- Passes the handle's torque, up to 6 N m, down to a buried valve stem. Other parts take all side load.
- Datum: the cartridge's shoulder. The valve stem ends at 22 mm, and the rod butts against it inside a coupling that reaches to 30 mm.
- The handle's spindle has a socket from 57 mm, serrated 12 mm deep. The rod slides in it.
- Coupling and socket are both cut for the stem's own section: 8 mm across, 20 serrations with 65° vees, root 7.2 mm.
- In shallow walls, the fitter brings the spindle up to 25 mm nearer and shortens the rod to suit with a hacksaw. He may cut 1 mm long or 3 mm short, and 7 mm must still engage.
- 12,000 a year.

A rod that may be cut anywhere needs the same section everywhere, so the serration runs from end to end. Teeth on the ends only would be lost with the first cut. Drawn serrated C360 brass rod gives this with no machining; it is sawn to length and tumbled.

The length is 46 mm, from 22 to 68 mm. That puts 8 mm in the coupling and 11 mm in the spindle's socket, and leaves 1 mm before the socket's teeth end. A cut 1 mm too long therefore still fits, and one 3 mm short still has over 7 mm engaged behind the socket's lead-in.

Torsion on the 7.2 mm root at 6 N m is 16 × 6000 / (π × 7.2³) = 82 MPa. Half-hard free-cutting brass bears about twice that in shear.

The part in FreeCAD (millimetres):

```python
"""Stem extension. z = 0 is the end that butts against the valve stem, 22 mm from the cartridge's shoulder; z points toward the spindle."""

import math
import FreeCAD as App
import Part
from FreeCAD import Vector

STEM_D, STEM_TEETH, STEM_VEE, STEM_VEE_D, STEM_ROOT_D = 8, 20, 65, 7, 7.2
STEM_TOP = 22  # from the cartridge's shoulder
SOCKET_L = 12
VALVE_DEPTH = 26
TIP_ROOM = 1
SLEEVE_L = 54
RECESS_Z = 19
THRUST_T = 1
SPINDLE_BACK = -45
SLEEVE_AT = 2
BONNET_AT = SLEEVE_AT + SLEEVE_L
TUBE_AT = -VALVE_DEPTH
EXTENSION_AT = TUBE_AT + STEM_TOP
SPINDLE_AT = BONNET_AT + RECESS_Z + THRUST_T
EXTENSION_L = SPINDLE_AT + SPINDLE_BACK + SOCKET_L - TIP_ROOM - EXTENSION_AT


def polar(r, degrees):
    return Vector(r * math.cos(math.radians(degrees)), r * math.sin(math.radians(degrees)), 0)


def serration(inner_d, outer_d, play=0):
    """Corners of the stem's serration between two diameters, with teeth thicker by play."""
    step, slope = 360 / STEM_TEETH, math.tan(math.radians(STEM_VEE / 2))
    flank = [(d / 2, step / 2 - math.degrees(((d - STEM_VEE_D) * slope - play) / d)) for d in (outer_d, inner_d)]
    tooth = [(r, -angle) for r, angle in reversed(flank)] + flank
    return [polar(r, k * step + angle) for k in range(STEM_TEETH) for r, angle in tooth]


corners = serration(STEM_ROOT_D, STEM_D)
profile = Part.Face(Part.makePolygon(corners + corners[:1]))
extension = profile.extrude(Vector(0, 0, EXTENSION_L))

result = extension
Part.show(result)
```
